A robot thumb's middle link is bare anodised metal, and tools slip on it. Please design a grip insert for its palm side.

The link has a pocket for it: 9.6 mm wide, 14.5 mm long, corners of 1.6 mm radius, with its floor 7 mm from the link's middle plane. The floor is only a ledge 0.9 mm wide along each long edge. Between the ledges lies an open channel, 7.8 mm wide, which runs on past both ends of the pocket; a tendon moves in it, about 1.6 mm below the level of the ledges. Around the pocket the link's surface is rounded across its width. It stands about 9.2 mm from the middle plane at the channel's edges and about 9 mm at the pocket's long edges.

Objects press on the insert and try to slide along the thumb; the thumb's tip force is 6.5 N. The insert must not catch on things that slide across its long edges. Dry indoor use, 200 a year.

Grip needs the insert to touch before the metal does, while its long edges must stay level with the link. A crowned top does both. It has a 14 mm radius and stands 9.8 mm from the middle plane at the centre, 0.6 mm above the highest metal beside it, and falls to about 8.95 mm at the long edges, level with the metal.

Seven grooves run across the thumb, square to the direction of slip. Each is 0.6 mm wide and 0.5 mm deep, and they leave eight ribs. The grooves follow the crown, so their depth is the same across the width, and 1.8 mm of solid rubber remains under them at the centre.

The insert is press-moulded in silicone, onto a stainless steel plate that lies in a recess in the mould's floor. The flat underside and the pocket's own outline make it simple to mould. The adhesive has only the strips where the plate lies on the two ledges, about 21 mm² in all. A slip force of 6.5 N loads it at 0.31 MPa, which a silicone adhesive of 1 MPa holds. It must go on thinly, so that none reaches the tendon.

The plate is there because silicone alone is too soft to bridge the channel. Taken as a beam of silicone (2.5 MPa) on the two ledges, an insert without a plate sags about 1.1 mm under 6.5 N at its centre line. That is more than the 0.6 mm it stands above the metal, so the object comes down on the metal and grip is lost. The plate is 0.5 mm thick and 9.4 by 14.3 mm, with corners of 1.6 mm radius, which leaves 0.1 mm to the pocket's sides. It bends less than 0.01 mm under the same force.

The rubber on the plate gives a little too. A flat object that sinks 0.2 mm into the crown touches about 49 mm² of the ribs. It squeezes the 2.3 mm of rubber there by 0.13 mm on average, which already takes about 7 N. So at 6.5 N the object stays about 0.4 mm clear of the metal.

The adhesive holds only the plate, so the plate must be primed for silicone before moulding. Without primer the rubber would peel off the steel.

CAD program (build123d, mm):

```python
"""Thumb pad."""

import math
from build123d import *

CORNER = 1.6  # the same radius as the pocket's corners
THUMB_PAD_W, THUMB_PAD_FLOOR, THUMB_PAD_TOP, THUMB_PAD_Z, THUMB_PAD_RIBS = 9.6, 7, 9.9, (11.5, 26), 8
PLATE_T, PLATE_GAP = 0.5, 0.1  # stainless steel, primed for silicone; it bridges the tendon's channel. Gap: to the pocket's sides
ADD, CUT, KEEP = Mode.ADD, Mode.SUBTRACT, Mode.INTERSECT
X, Y, Z = Vector(1, 0, 0), Vector(0, 1, 0), Vector(0, 0, 1)
FAR = 60


def outline(corners):
    """A sketch through corners (u, v) or (u, v, radius)."""
    spots, runs = [Vector(c[0], c[1]) for c in corners], []
    for k, corner in enumerate(corners):
        here = spots[k]
        back, on = (spots[k - 1] - here).normalized(), (spots[(k + 1) % len(spots)] - here).normalized()
        half = math.radians(back.get_angle(on)) / 2
        if len(corner) > 2 and corner[2] and half < 1.57:
            r = corner[2]
            runs.append([here + back * (r / math.tan(half)), here + (back + on).normalized() * (r / math.sin(half) - r), here + on * (r / math.tan(half))])
        else:
            runs.append([here])
    edges = []
    for run, following in zip(runs, runs[1:] + runs[:1]):
        if len(run) == 3:
            edges.append(Edge.make_three_point_arc(*run))
        if (following[0] - run[-1]).length > 1e-6:
            edges.append(Edge.make_line(run[-1], following[0]))
    return Face(Wire(edges))


def rect(u0, v0, u1, v1, r=0):
    return outline([(u0, v0, r), (u1, v0, r), (u1, v1, r), (u0, v1, r)])


def disc(u, v, d):
    return Face(Wire.make_circle(d / 2, Plane((u, v, 0))))


def slab(axis, start, end, sketch, mode=ADD):
    """Extrudes a sketch along "x" (drawn in y, z), "y" (x, z) or "z" (x, y)."""
    plane, way = {"x": (Plane.YZ.offset(start), X), "y": (Plane.XZ.offset(-start), Y), "z": (Plane.XY.offset(start), Z)}[axis]
    return extrude(plane * sketch, amount=abs(end - start), dir=way * math.copysign(1, end - start), mode=mode)


pitch = (THUMB_PAD_Z[1] - THUMB_PAD_Z[0] - 1) / THUMB_PAD_RIBS
with BuildPart() as pad:
    slab("y", THUMB_PAD_FLOOR + PLATE_T, THUMB_PAD_TOP, rect(-THUMB_PAD_W / 2, THUMB_PAD_Z[0], THUMB_PAD_W / 2, THUMB_PAD_Z[1], CORNER))
    slab("z", 0, FAR, disc(0, THUMB_PAD_TOP - 0.1 - 14, 28), KEEP)
    for k in range(1, THUMB_PAD_RIBS):
        z = THUMB_PAD_Z[0] + 0.5 + k * pitch
        slab("z", z - 0.3, z + 0.3, rect(-8, THUMB_PAD_FLOOR, 8, 12) - disc(0, THUMB_PAD_TOP - 0.6 - 14, 28), CUT)
    # The steel plate; the rubber is bonded to it, so the two are drawn as one solid
    slab("y", THUMB_PAD_FLOOR, THUMB_PAD_FLOOR + PLATE_T,
         rect(PLATE_GAP - THUMB_PAD_W / 2, THUMB_PAD_Z[0] + PLATE_GAP, THUMB_PAD_W / 2 - PLATE_GAP, THUMB_PAD_Z[1] - PLATE_GAP, CORNER))

result = pad.part
```
